In a walking harness, each leg strap closes at the side of the hip with a quick-release buckle. This short piece hangs the buckle from the harness's main strap.

- The main strap is webbing, 46 mm wide. It lies flat on the vest's side, and ends 4 mm above the vest's lower hem.
- The buckle has a fixed bar, 4 mm thick, for 38 mm webbing. The bar hangs 30 mm below the hem.
- Each side carries half of a 100 kg user, and the leg strap shares that between its two ends: about 250 N here.
- When the user sits, his thigh lifts the buckle forward through some 95 degrees. Nothing stiff may press on him.
- The joints are never undone. The harness is machine washed.

Two a harness; 1,000 a year.

A part that swings with the thigh and must not press is best made of the same stuff as its neighbours: polyester webbing, 38 mm wide to fill the buckle's bar and 1.5 mm thick. At 250 N it carries 4.4 MPa, so the seams matter more than the tape.

It is one straight length of about 161 mm, cut and sewn, with no shaped pattern. The upper 81 mm lies on the main strap, but only its top 40 mm are sewn there, in a seam loaded in shear. The next 34 mm hang below the strap. The tape then goes round the buckle's bar and comes back on itself for 30 mm, to be stitched down. The loop closes tightly behind the bar, so the buckle can't wander or turn.

The tape between the two seams is the hinge. The thigh swings it edgewise, so it has to fold on a slant, and that takes at least 38 / tan 47.5° = 35 mm of single, loose tape. The lap ends 36 mm above the bar and the upper seam begins 75 mm above it, which leaves 39 mm. The lap doubles and stiffens 28 of the 34 mm below the strap, so the tape folds above them, where it lies loose on the strap. A lap of one and a half times the width, 57 mm, would run from 6 to 63 mm above the bar, and leave only 12 mm under the upper seam. And if the tab were sewn down to the strap's end, those 34 mm would be too short even without a lap. The lap's seam carries only half of the 250 N, as the loop's two legs share it.

CAD program (build123d, mm):

```python
"""Leg tab. Hangs the leg buckle from the main strap's end, and swings forward with the thigh. z = 0 is the vest's hem, and x points outward from the user's side."""

import math
from build123d import *

WEB_T = 1.5
BELT_W = 38
VEST_BOTTOM = 1000
BUCKLE_BARS = 50
BUCKLE_BAR = 4
LOOP_PLAY = 0.05
LEG_LAP = 85  # the tab's top; only its uppermost 40 mm are sewn to the main strap, and the tape below stays loose to fold
LEG_BUCKLE_AT = 945
TAB_LAP = 30  # stitched down above the buckle's bar; a longer one would stiffen the fold


def rounded(corners, origin=(0, 0)):
    """A face through corners (x, y) or (x, y, fillet radius)."""
    points = [Vector(c[0] - origin[0], c[1] - origin[1]) for c in corners]
    runs = []
    for k, (p, c) in enumerate(zip(points, corners)):
        if len(c) < 3 or not c[2]:
            runs.append((p, None, p))
            continue
        a, b = (points[k - 1] - p).normalized(), (points[(k + 1) % len(points)] - p).normalized()
        half = math.acos(a.dot(b)) / 2
        runs.append((p + a * (c[2] / math.tan(half)), p + (a + b).normalized() * (c[2] / math.sin(half) - c[2]), p + b * (c[2] / math.tan(half))))
    return joined(runs)


def joined(runs):
    edges = []
    for (first, middle, last), following in zip(runs, runs[1:] + runs[:1]):
        if middle is not None:
            edges.append(Edge.make_three_point_arc(first, middle, last))
        if (following[0] - last).length > 1e-6:
            edges.append(Edge.make_line(last, following[0]))
    face = Face(Wire(edges))
    return face if face.normal_at().Z > 0 else -face


def oblong(w, h, r=0, at=(0, 0)):
    return rounded([(at[0] + x * w / 2, at[1] + y * h / 2, r) for x, y in ((-1, -1), (1, -1), (1, 1), (-1, 1))])


def skew_of(move):
    return move[2] if isinstance(move, tuple) and len(move) > 2 else 0


def bent(move, share=1):
    """From the frame where a bend begins to the one that lies that share of the way round it."""
    angle, r, skew = move[0] * share, math.copysign(move[1] + WEB_T / 2, move[0]), math.radians(skew_of(move))
    line = Vector(math.sin(skew), math.cos(skew))
    return Location(line * (math.radians(angle) * r * math.tan(skew)) + Vector(0, 0, r), line, -angle) * Pos(Z=-r)


def lay(frame, moves):
    """The tape's frame at its start and after each move."""
    frames = [frame]
    for move in moves:
        frames.append(frames[-1] * (bent(move) if isinstance(move, tuple) else Pos(move)))
    return frames


def tape(start, moves, w, t=WEB_T):
    with BuildPart() as webbing:
        for frame, before, move, after in zip(lay(start, moves), [0, *moves], moves, [*moves[1:], 0]):
            if isinstance(move, tuple):
                skew, count = skew_of(move), math.ceil(abs(move[0]) / 25) + 2
                section = Rot(0, 0, -skew) * Plane.YZ.location * oblong(w / math.cos(math.radians(skew)), t)
                if skew:
                    loft([frame * bent(move, k / count) * section for k in range(count + 1)])
                else:
                    pivot = Axis((0, 0, math.copysign(move[1] + WEB_T / 2, move[0])), (0, -move[0], 0))
                    add(frame * Solid.revolve(section, abs(move[0]), pivot))
            else:
                a, b = (w / 2 * math.tan(math.radians(skew_of(bend))) for bend in (before, after))
                extrude(frame * Pos(Z=-t / 2) * rounded([(-a, -w / 2), (move - b, -w / 2), (move + b, w / 2), (a, w / 2)]), t)
    return webbing.part


def round_a_bar(way, length):
    """Takes webbing round a bar, toward its z (1) or away from it (-1), and back along itself for that length, as a lap to be stitched."""
    slope = (BUCKLE_BAR - LOOP_PLAY - (BUCKLE_BAR / 2 + 2 * WEB_T) * (1 - math.cos(math.radians(50)))) / math.sin(math.radians(50))
    return [(230 * way, BUCKLE_BAR / 2), slope, (-50 * way, WEB_T), length]


def leg_tab_path():
    return Plane((0, 0, LEG_LAP), (0, 0, -1), (1, 0, 0)).location, [LEG_LAP + VEST_BOTTOM - LEG_BUCKLE_AT - BUCKLE_BARS / 2, *round_a_bar(1, TAB_LAP)], BELT_W


result = tape(*leg_tab_path())
```
